An oil-filled substation transformer of 9.98 t needs a tank bottom that also serves as the skid it stands on, outdoors on a concrete pad. The tank walls, 15 mm thick and 810 × 1550 mm over their outer faces, stand on it at 110 mm above the pad, and anchor brackets and earth pads need upright faces along both long sides. Inside, the core and coils stand on three feet at the tank's middle and 484 mm to each side of it lengthwise; under each, a 12 mm rib reaches down to the pad. Four pins with 15.7 mm spigots locate the feet, 280 mm either side of the centreline and 484 mm from the middle. The bottom must stay oil-tight under 87 kPa, which is 69 kPa of gas plus 2 m of fluid. We build 150 a year.

Tank bottom and skid can be one plate, so no seam runs between them. I laser-cut 12 mm S235 and fold it into a channel 880 mm wide, 110 mm high and 1610 mm long, with 100 mm returns turned inward along the pad.

The width follows from the bends. With a 20 mm inside radius, the top is flat to 408 mm from the centreline, so the walls, at 405 mm, land on flat plate and all the bending lies outside the fluid.

Between two ribs the plate spans 472 mm. As a strip fixed at both edges it sees 0.087 × 472²/(2 × 12²) = 67 MPa, well under the 235 MPa yield.

About 68 mm of each return lies flat on the pad. Even without the ribs the concrete carries only 97,900/(2 × 68 × 1610) = 0.45 MPa.

The only holes are the four of 16 mm for the pins, which are welded shut. The plate is painted after welding.

The model, in CadQuery:

```python
"""Floor. One plate folded into the skid."""

import cadquery as cq

BASE_W, BASE_L, BASE_H, BASE_T, BASE_R, BASE_RETURN = 880, 1610, 110, 12, 20, 100
LEG_PITCH = 484
FOOT_PIN_X = 280
FOOT_SPIGOT = (16, 10)

toe = BASE_W / 2 - BASE_RETURN
inside = (
    cq.Workplane("XY", origin=(0, 0, BASE_T))
    .box(BASE_W - 2 * BASE_T, BASE_L, BASE_H - 2 * BASE_T, centered=(True, True, False))
    .edges("|Y")
    .fillet(BASE_R)
)
opening = cq.Workplane("XY").box(2 * toe, BASE_L, BASE_H / 2, centered=(True, True, False))

floor = (
    cq.Workplane("XY")
    .box(BASE_W, BASE_L, BASE_H, centered=(True, True, False))
    .edges("|Y")
    .fillet(BASE_R + BASE_T)
    .cut(inside)
    .cut(opening)
)
floor = (
    floor.faces(">Z")
    .workplane(origin=(0, 0, 0))
    .rect(2 * FOOT_PIN_X, 2 * LEG_PITCH, forConstruction=True)
    .vertices()
    .hole(FOOT_SPIGOT[0])  # locate the foot pins
)

result = floor
```
